The ceramic that insulates a laser nozzle breaks now and then, and the operator should be able to change it by hand, without tools. Please design the nut that holds it.

Datum: the end face of the tube above, on the axis. The tube is aluminium with an outside thread M27 × 1, usable for 10 mm above the datum. The ceramic lies against that face: a collar of Ø23 × 3, then a body of Ø19.5 that runs down to 12 mm below the datum. Gas at 20 bar acts on the joint within Ø19.2 and pushes the ceramic off. Keep within Ø40 and end at least 4 mm above the ceramic's lower face, where a cable is plugged in. Spatter flies here. Sixty machines a year, one nut each.

The nut has to be gripped by hand and press evenly on a brittle collar. I turn it from brass CW614N, Ø36 and 15 high, with a knurl outside. In 6061 it would miss the change by hand: bare aluminium galls on the tube's aluminium thread, and a seized nut needs tools. The brass nut weighs 57 g, where one of 6061 would weigh 18 g.

The thread is 10 deep, and about 8 mm of it engages. Above the collar's shoulder a short recess of Ø26 lets the collar lie free. A lip 3 mm thick, bored Ø19.7, passes the ceramic's body with 0.1 all round and bears on the collar's outer 1.65 mm.

Gas pushes with 2 MPa × 290 mm² = 580 N. On the collar that is about 5 MPa, and in bending the lip sees about 11 MPa, so both are safe.

The lower end is bevelled from Ø36 to Ø28. It stops 6 mm below the tube's end, which leaves 6 mm of ceramic free for the cable.

The part in CadQuery (millimetres):

```python
"""Ring nut, of brass CW614N so that it doesn't gall on the aluminium tube. The origin is on the axis at its upper end, 9 mm above the tube's end face; z points down, towards the ceramic's lower face."""

import cadquery as cq

RUN = 0.1
CERAMIC_D = 19.5
NUT_THREAD = 27

NUT_H = 15
RING_NUT_D = 36  # knurled
RING_NUT = [(NUT_THREAD / 2, 0), (RING_NUT_D / 2, 0), (RING_NUT_D / 2, NUT_H - 4), (14, NUT_H), (CERAMIC_D / 2 + RUN, NUT_H), (CERAMIC_D / 2 + RUN, NUT_H - 3), (NUT_THREAD / 2 - 0.5, NUT_H - 3),
            (NUT_THREAD / 2 - 0.5, 10), (NUT_THREAD / 2, 10)]

result = cq.Workplane("XZ").polyline(RING_NUT).close().revolve(360, (0, 0), (0, 1))
```
